The main part of a wall-mounted kitchen tap takes cold water from a G1/2 wall socket to a valve cartridge in front, then up to a swinging spout; 50,000 a year. From the crossing of pipe axis and spout axis, the wall lies 44.5 to 47 mm behind, covered by an 11.5 deep flange whose 21.3 bore slides on an 18 x 1.8 O-ring; in front, the cartridge's seal (12 bore, 16.8 across) presses on a flat at 0, its 18.3 barrel lets water out at 8 to 13, its G1/2 thread spans 13.5 to 21, another such O-ring sits on an 18.4 neck up to 24, and its 23.8 rim and a 27 wide cover seat there. Upward, a 17.92 spigot with O-rings reaches down to 15, and an M24 x 1 nut, 27.5 across, seats at 25 with thread to 32; expect 16 bar, and 100 N hung 163.5 out.

Pressure and a long lever on the tail ask for sound metal, so this is CW617N brass, hot forged, turned, polished and chromed. Both axes lie in one plane, which is the die's parting, and a 3 mm blend joins boss to barrel.

The 14 mm inlet leaves 2.2 mm of wall at the tail's O-ring groove, the thinnest place before the valve. There 100 N x 202 mm on 407 mm³ gives 50 MPa. Seat, 23 mm chamber, cartridge thread and O-ring mouth share one axis and are cut in one chucking, so the seat is square to the thread.

The 8 mm passage stands 4.5 mm forward of the spout's axis. Its cutter drops straight through the open 18 mm socket and enters the chamber 0.5 mm in front of the seat, so water cannot bypass the valve. The stub's M24 thread has a 2 mm relief at its foot, so the nut can reach its shoulder.

The model, in CadQuery:

```python
"""Body."""

from math import radians, tan
import cadquery as cq

G12_D = 20.955
M24_D = 24
EDGE, THREAD_LEAD = 0.3, 0.7  # broken edges; chamfer that starts the M24 thread
DRILL_POINT = 140
BARREL_BACK, BARREL_BACK_D = -33, 33
BARREL_FRONT, BARREL_FRONT_D = 24, 27
BOSS_D, BOSS_TOP, BOSS_BLEND = 27.5, 25, 3
TAIL_END = -57.5
PIPE_LEAD = 1.3
TAIL_GROOVE, TAIL_GROOVE_W = -38.3, 2.65  # for the O-ring that grips the flange
INLET_D, INLET_END, SEAT_D = 14, -6, 11
CHAMBER_D, CHAMBER_END = 23, 13.5
MOUTH_D, MOUTH_START, MOUTH_LEAD_D, MOUTH_LEAD_L = 21.4, 21, 22.4, 0.9  # bore for the housing O-ring
STUB_TOP, RELIEF_D, RELIEF_W = 32, 22.5, 2  # thread for the spout nut
SOCKET_D, SOCKET_FLOOR, SOCKET_LEAD_D, SOCKET_LEAD_L = 18, 14, 19.2, 1.3
PASSAGE_D, PASSAGE_X = 8, 4.5
NECK_D = 18.4  # under the O-rings of cartridge and flange
ALONG = cq.Plane(origin=(0, 0, 0), xDir=(0, 1, 0), normal=(0, 0, -1))  # for half sections of the barrel


def radial(*points):
    """Corners of a half section, from (diameter, length) pairs."""
    return [(d / 2, z) for d, z in points]


def point_length(d):
    return d / 2 / tan(radians(DRILL_POINT / 2))


def groove(d, floor_d, start, width):
    """The ring that a grooving tool takes out of a shaft of diameter d."""
    return (
        cq.Workplane("YZ", origin=(start, 0, 0))
        .circle(d / 2 + 1)
        .circle(floor_d / 2)
        .extrude(width)
    )


def body_outside():
    """The tapered barrel with the boss blended into it."""
    barrel = (
        cq.Workplane(ALONG)
        .polyline(radial((0, BARREL_BACK), (BARREL_BACK_D, BARREL_BACK),
                         (BARREL_FRONT_D, BARREL_FRONT), (0, BARREL_FRONT)))
        .close()
        .revolve()
    )
    boss = cq.Workplane("XY").circle(BOSS_D / 2).extrude(BOSS_TOP)
    return barrel.union(boss).edges("not (%LINE or %CIRCLE)").fillet(BOSS_BLEND)


body = body_outside().faces(">X").edges().chamfer(EDGE)

# inlet tail
tail = (
    cq.Workplane(ALONG)
    .polyline(radial((0, TAIL_END), (G12_D - 2 * PIPE_LEAD, TAIL_END), (G12_D, TAIL_END + PIPE_LEAD),
                     (G12_D, BARREL_BACK), (0, BARREL_BACK)))
    .close()
    .revolve()
)
body = body.union(tail).cut(groove(G12_D, NECK_D, TAIL_GROOVE, TAIL_GROOVE_W))

# thread for the spout nut
stub = (
    cq.Workplane("XZ")
    .polyline(radial((0, BOSS_TOP), (RELIEF_D, BOSS_TOP), (RELIEF_D, BOSS_TOP + RELIEF_W), (M24_D, BOSS_TOP + RELIEF_W),
                     (M24_D, STUB_TOP - THREAD_LEAD), (M24_D - 2 * THREAD_LEAD, STUB_TOP), (0, STUB_TOP)))
    .close()
    .revolve()
)
body = body.union(stub)

# inlet, seat, ring chamber, cartridge thread and O-ring bore
bore = (
    cq.Workplane(ALONG)
    .polyline(radial((0, TAIL_END), (INLET_D, TAIL_END), (INLET_D, INLET_END), (SEAT_D, INLET_END + point_length(INLET_D - SEAT_D)),
                     (SEAT_D, 0), (CHAMBER_D, 0), (CHAMBER_D, CHAMBER_END), (G12_D, CHAMBER_END), (G12_D, MOUTH_START - (MOUTH_D - G12_D) / 2),
                     (MOUTH_D, MOUTH_START), (MOUTH_D, BARREL_FRONT - MOUTH_LEAD_L), (MOUTH_LEAD_D, BARREL_FRONT),
                     (0, BARREL_FRONT)))
    .close()
    .revolve()
)
body = body.cut(bore)

# spout socket
socket = (
    cq.Workplane("XZ")
    .polyline(radial((0, SOCKET_FLOOR), (SOCKET_D, SOCKET_FLOOR), (SOCKET_D, STUB_TOP - SOCKET_LEAD_L),
                     (SOCKET_LEAD_D, STUB_TOP), (0, STUB_TOP)))
    .close()
    .revolve()
)
body = body.cut(socket)

# passage from the chamber to the socket
passage = cq.Workplane("XY", origin=(PASSAGE_X, 0, 0)).circle(PASSAGE_D / 2).extrude(SOCKET_FLOOR)
body = body.cut(passage)

result = body
```
